The lower half of a sensor input box, sealed to IP65. Datum: middle of the outside floor, z up, y along the box.

A cover meets it at z = 16. There the cover is 30 × 116 mm outside, its walls 2 mm thick, and the −y end steps back 2 mm at 45° from x = 5.5 to the right. The cover's wall is rebated from 1 mm inside its outer face, 1.1 mm high, to take a glued joint. It is cut away to 3.1 mm from the axes of two M3 machine screws, at (−11.5, −54.5) and (11.5, 54.5), which must clamp this half only.

A circuit board hangs from the cover; its screw heads reach down to z = 11.6. Once shut, the box is turned over and filled completely with resin through this half. The board lets resin through at (−1.5, −52). The air must get out at the other end. 500 a year.

Glass-filled nylon is stiff enough to be clamped by its corners, and an injection mould makes tongue, pillars and holes in one shot.

The tray has a 2 mm floor and walls, with 1° of draft from the seam. A tongue 0.9 mm wide and 1 mm high runs round the inner edge. It leaves 0.1 mm in the cover's rebate for the glue, which has to hold the resin in until it sets.

At the two screw corners the base stays solid up to the seam, so the screws squeeze a full pillar and not a hollow box. Their holes start at 3.4 mm and widen slightly upwards, for the mould's pins.

Two holes pierce the floor: a filler right over the board's own opening, and a vent at the far end, at (−7, 51.5). Both taper from 5 mm outside to 4 mm inside, so the resin that sets in them holds the floor like a rivet.

The model, in CadQuery:

```python
"""Box base."""

from math import radians, tan
import cadquery as cq

CLEARANCE = {3: 3.4, 4: 4.5}
BOX_W = 30
BOX_L = 116
BOX_SEAM = 16
BOX_R = 1.5
BOX_DRAFT = 1
BOX_WALL = 2
INSIDE_R = 0.5
TONGUE_W = 0.9
TONGUE_H = 1
LUG_INSET = 3.5
SCOOP_R = 3.1
JOG_X, JOG = 5.5, 2  # the front end steps back on its right, at 45 degrees
FILL_HOLE_AT = (-1.5, -52)
POUR_HOLES, POUR_D, POUR_FLARE_D = (FILL_HOLE_AT, (-7, 51.5)), 4, 5  # filler and vent in the floor; the resin sets in them like rivets
LUGS = [(s * (BOX_W / 2 - LUG_INSET), s * (BOX_L / 2 - LUG_INSET)) for s in (-1, 1)]


def box_outline(inset=0, draft=0, scoops=True):
    """The box in plan at the seam, set in by inset; two corners are scooped out for the fixing screws.

    draft shrinks the finished outline further, corner radii included.
    """
    corner_r = max(BOX_R - inset, BOX_R / 2) - draft
    inset += draft
    w, l = BOX_W / 2 - inset, BOX_L / 2 - inset
    x, y = JOG_X - inset * tan(radians(45 / 2)), -l
    scoop_r = SCOOP_R + inset
    if scoops:
        sx, sy = BOX_W / 2 - LUG_INSET - scoop_r, BOX_L / 2 - LUG_INSET - scoop_r
        back = [(w, sy, corner_r), (sx, sy, scoop_r), (sx, l, corner_r)]
    else:
        back = [(w, l, corner_r)]
    front = [(-px, -py, r) for px, py, r in back]
    corners = [
        (x, y, corner_r),
        (x + JOG, y + JOG, BOX_R + inset),
        (w, y + JOG, corner_r),
        *back,
        (-w, l, corner_r),
        *front,
    ]

    points = [(px, py) for px, py, _ in corners]
    outline = cq.Sketch().polygon(points + points[:1])
    for px, py, r in corners:
        outline = outline.reset().vertices(cq.NearestToPointSelector((px, py, 0))).fillet(r)
    return outline.reset()


def drafted(inset, depth, scoops=True):
    """The outline carried down from the seam by depth, narrowing with the draft."""
    bottom = box_outline(inset, depth * tan(radians(BOX_DRAFT)), scoops)
    top = box_outline(inset, scoops=scoops).moved(cq.Location(cq.Vector(0, 0, depth)))
    return (
        cq.Workplane("XY", origin=(0, 0, BOX_SEAM - depth))
        .placeSketch(bottom, top)
        .loft()
    )


def cones(points, r1, r2, height):
    cone = cq.Solid.makeCone(r1, r2, height)
    return cq.Workplane("XY").pushPoints(points).eachpoint(lambda loc: cone.moved(loc))


def base_form():
    pour_holes = cones(POUR_HOLES, POUR_FLARE_D / 2, POUR_D / 2, BOX_WALL)
    return drafted(0, BOX_SEAM, scoops=False).cut(pour_holes)


def base_room():
    return drafted(BOX_WALL, BOX_SEAM - BOX_WALL).faces("<Z").edges().fillet(INSIDE_R)


seam = cq.Workplane("XY", origin=(0, 0, BOX_SEAM))
tongue = seam.placeSketch(box_outline(BOX_WALL - TONGUE_W)).extrude(TONGUE_H)
tongue_room = (
    cq.Workplane("XY", origin=(0, 0, BOX_SEAM))
    .placeSketch(box_outline(BOX_WALL))
    .extrude(TONGUE_H)
)
lug_holes = cones(
    LUGS,
    CLEARANCE[3] / 2,
    CLEARANCE[3] / 2 + BOX_SEAM * tan(radians(BOX_DRAFT / 2)),
    BOX_SEAM,
)

result = (
    base_form()
    .union(tongue)
    .cut(tongue_room)
    .cut(base_room())
    .cut(lug_holes)
)
```
